The power switch of a toy quadcopter is soldered under its flight board, too deep inside for a finger. A small part must carry the finger's push from the belly to the switch.

Heights from the inner face of the belly, in mm:

- Belly: 1 thick, with a slot 2.8 wide and 5.6 long, centred under the switch.
- Switch lever: 1.5 × 2 (the 2 along its travel), pointing down, tip at 2.3. It moves 2 in all, along the slot.
- Switch body: underside at 7.3.
- Free width inside: 2.7 to each side of the slot's centre.
- The part is laid in first, and the board comes down over it blind.
- It must not fall out, and should keep dirt out of the slot at both ends of travel.
- Load: a finger's push. 100,000 a year.

The switch and the belly can trap this piece between them, so it needs no fastening. It is one small ABS injection moulding with three features in line.

A plate of 4.6 × 10 mm, 1.2 mm thick, slides on the belly. At either end of its travel it still reaches 1.2 mm past the slot, so the slot stays covered.

Below it a nub of 2.4 × 3 mm goes through the slot and stands 1.2 mm outside. The slot leaves 0.3 mm beyond the travel at each end, so the switch's own stops act first.

Above the plate a block rises to 5.7 mm with a pocket for the lever. The pocket is 2.0 × 2.3 mm at its mouth, and a 0.3 mm chamfer guides the lever in when the board is lowered. Along the slot it catches a lever that is up to 0.45 mm off, but the loose slider can lie up to 1.3 mm to either side of the slot's centre, and the lever stands 1 mm to one side. So the lever is first set to one end, and a stop in the assembly nest keeps the nub within 0.6 mm of the same end of the slot: the two are then at most 0.3 mm off, and the slider can still shift to let the lever in. The lever enters by 3.4 mm and ends 0.3 mm above the pocket's floor, so the slider can't lift out of its slot.

CAD program (FreeCAD, mm):

```python
"""Switch slider."""

import math

import FreeCAD as App
import Part
from FreeCAD import Vector

WALL = 1.0
BOSS_DRAFT = 1
BELLY = -5
FLOOR = BELLY + WALL
BAY_TOP = 5.5
BOARD_Z = BAY_TOP + WALL + 0.3
SWITCH_SIZE = (3.7, 8.5, 3.5)
SWITCH_LEVER = 5
SWITCH_LEVER_SIZE = (1.5, 2)
SLIDER_NUB = (2.4, 3)
SLIDER_PLATE = 1.2


def oblong(x0, x1, y0, y1, z, corner=0):
    if not corner:
        return Part.makePolygon([Vector(x0, y0, z), Vector(x1, y0, z), Vector(x1, y1, z), Vector(x0, y1, z), Vector(x0, y0, z)])
    a0, a1, b0, b1 = x0 + corner, x1 - corner, y0 + corner, y1 - corner
    up = Vector(0, 0, 1)
    return Part.Wire([
        Part.makeLine(Vector(a0, y0, z), Vector(a1, y0, z)),
        Part.makeCircle(corner, Vector(a1, b0, z), up, 270, 360),
        Part.makeLine(Vector(x1, b0, z), Vector(x1, b1, z)),
        Part.makeCircle(corner, Vector(a1, b1, z), up, 0, 90),
        Part.makeLine(Vector(a1, y1, z), Vector(a0, y1, z)),
        Part.makeCircle(corner, Vector(a0, b1, z), up, 90, 180),
        Part.makeLine(Vector(x0, b1, z), Vector(x0, b0, z)),
        Part.makeCircle(corner, Vector(a0, b0, z), up, 180, 270),
    ])


def pad(x0, x1, y0, y1, z0, z1, draft=0, corner=0):
    """A rib, pad or pocket with that rectangle at z0."""
    outline = oblong(x0, x1, y0, y1, z0, corner)
    if not draft:
        return Part.Face(outline).extrude(Vector(0, 0, z1 - z0))
    inset = abs(z1 - z0) * math.tan(math.radians(draft))
    end = oblong(x0 + inset, x1 - inset, y0 + inset, y1 - inset, z1, corner - inset if corner else 0)
    return Part.makeLoft([outline, end], True, True)


def make_switch_slider():
    """It lies on the belly's floor, with its nub through the slot and the switch's lever in its pocket. The belly's inner face is at z = -4 here."""
    (nub_x, nub_y), (lever_x, lever_y) = SLIDER_NUB, SWITCH_LEVER_SIZE
    lever_tip = BOARD_Z - SWITCH_SIZE[2] - SWITCH_LEVER
    plate = pad(-2.3, 2.3, -5, 5, FLOOR, FLOOR + SLIDER_PLATE, corner=1)
    nub = pad(-nub_x / 2, nub_x / 2, -nub_y / 2, nub_y / 2, FLOOR, BELLY - 1.2, BOSS_DRAFT, 0.4)
    boss = pad(-2.1, 2.1, -2.4, 2.4, FLOOR + SLIDER_PLATE, lever_tip + 3.4, BOSS_DRAFT)
    slider = plate.fuse(nub).fuse(boss).removeSplitter()

    # the lever's pocket, with a 0.3 chamfer around its mouth
    x, y = lever_x / 2 + 0.25, lever_y / 2 + 0.15
    top, bottom = lever_tip + 3.4, lever_tip - 0.3
    draft, chamfer = math.radians(0.6), 0.3
    sections = []
    for grow, z in (
        (chamfer, top),
        (-chamfer * math.sin(draft), top - chamfer * math.cos(draft)),
        (-(top - bottom) * math.tan(draft), bottom),
    ):
        sections.append(oblong(-x - grow, x + grow, -y - grow, y + grow, z))
    return slider.cut(Part.makeLoft(sections, True, True))


result = make_switch_slider()
Part.show(result)
```
